In a robot's wrist two ball bearings, 15 × 32 × 9, slide into a steel carrier 89 mm across, and the outer one ends flush with its face. Something has to keep them from walking out. The outer ring is solid from 13.4 to 16 mm radius. Inside it turn the inner ring and a circlip about 18 mm across, and a pulley with a 28 mm hub turns 3 mm from the carrier's face. Six M4 screws on a 78 circle already hold the carrier to the housing, and their heads may bear on the new part. The shaft also drives the wave generator of a strain wave reducer, size 32 and 100 to 1, which pushes it outward when the wrist brakes, at up to 333 N m. It works dry behind a cover; 40 a year.

A flat ring under the carrier's own screws does the job without any fasteners of its own. Its bore is 28.4 mm, so it covers 1.8 mm of the bearing's outer ring and stays well clear of the inner ring and the circlip.

At 2 mm thick the ring ends 1 mm short of the pulley's hub, so the two can't rub. The belt pulls across the shaft and so adds little push. The push comes from the wave generator: 2 × 333 / 0.081 × 0.07 × tan 20°, about 210 N at the peak. Cut across between the screws, half the ring then bends under 35 × (19.5 + 39 + 19.5) − 105 × 9.6, about 1720 N mm. Its section there is 60.6 mm wide and 2 mm thick, which gives 43 MPa on average and about twice that at the bore, well under the 235 MPa at which S235 yields.

The outside matches the carrier at 89 mm, with six holes of 4.5 mm. I have it laser cut from S235 sheet, deburred so that no burr tips the bearing, and zinc plated because the steel would rust in shop air.

The part in FreeCAD (millimetres):

```python
"""Input retainer."""

import math
import FreeCAD as App
import Part
from FreeCAD import Vector

UP = Vector(0, 0, 1)


def polar(radius, angle):
    return radius * math.cos(math.radians(angle)), radius * math.sin(math.radians(angle))


def bolt_circle(radius, count, start=0):
    return [polar(radius, start + 360 * k / count) for k in range(count)]


CLEARANCE = {3: 3.4, 4: 4.5, 5: 5.5, 6: 6.6, 8: 9, 10: 11, 12: 13.5, 16: 18.5}

CARRIER_R = 44.5
CARRIER_SCREWS = bolt_circle(39, 6)
RETAINER_R, RETAINER_T = (14.2, CARRIER_R), 2  # keeps the input bearings in

inner, outer = RETAINER_R
ring = Part.makeCylinder(outer, RETAINER_T)
bore = Part.makeCylinder(inner, RETAINER_T + 2, Vector(0, 0, -1), UP)
screws = [Part.makeCylinder(CLEARANCE[4] / 2, RETAINER_T + 2, Vector(x, y, -1), UP) for x, y in CARRIER_SCREWS]

result = ring.cut(Part.makeCompound([bore] + screws))
Part.show(result)
```
